- Job: frame the touchscreen on the front of a benchtop cleaning bath, and cover the openings around it so that a spill running down the front stays out.
- Datum: centre of the screen's glass, on the cabinet's front face.
- The glass is 165 × 100 mm and lies flush with the face, in a cut-out of 166 × 101 mm. Its display and touch area is 156 × 86 mm.
- Four 4.2 mm holes, filled by the screen's standoffs, show in the face at x ±94 and 48 mm above and below centre.
- The face is powder-coated steel, flat for 300 mm of width, from 95 mm below the datum to 205 mm above.
- Gloved fingers work the screen and wipe the front. There is no other load.
- Indoor use, with splashes of water or mild alkaline cleaner.
- One per bath, 300 a year.

The screen leaves a 0.5 mm gap round its glass and four standoffs showing in the face. A single sheet of film stuck over them hides and seals both, with no screws through the front.

I chose dark polycarbonate film with an adhesive back, laser-cut to outline. It needs no tool, which suits 300 a year. At 0.5 mm it bridges the gap and leaves only a low step for a gloved finger at the window.

The window is 156 × 86 mm, the size of the display area, so fingers touch the glass itself. Round it the film laps onto the glass by 4.5 mm at the sides and 7 mm above and below.

Outside, the film is 272 × 145 mm. It reaches at least 20 mm past the standoff holes, so water has a long bonded path to cross, and it stays 14 mm inside the flat face at each side. The top corners have a 15 mm radius; the lower ones are square.

CAD program (CadQuery, mm):

```python
"""Fascia, as seen from the front: Y is up and Z points out of the cabinet.

The origin is the middle of the lower edge, on the cabinet's face, 74 mm below the centre of the glass.
FASCIA_Z and SCREEN_Z are the heights of that edge and of the glass's centre over the bench.
"""

import cadquery as cq

FASCIA_W, FASCIA_H, FASCIA_R, FASCIA_T, FASCIA_Z = 272, 145, 15, 0.5, 41
VIEW_W, VIEW_H, VIEW_R, SCREEN_Z = 156, 86, 3, 115

view = (
    cq.Workplane("XY", origin=(0, SCREEN_Z - FASCIA_Z, 0))
    .rect(VIEW_W, VIEW_H)
    .extrude(FASCIA_T)
    .edges("|Z")
    .fillet(VIEW_R)
)

fascia = (
    cq.Workplane("XY")
    .box(FASCIA_W, FASCIA_H, FASCIA_T, centered=(True, False, False))
    .edges("|Z and >Y")
    .fillet(FASCIA_R)
    .cut(view)
)

result = fascia
```
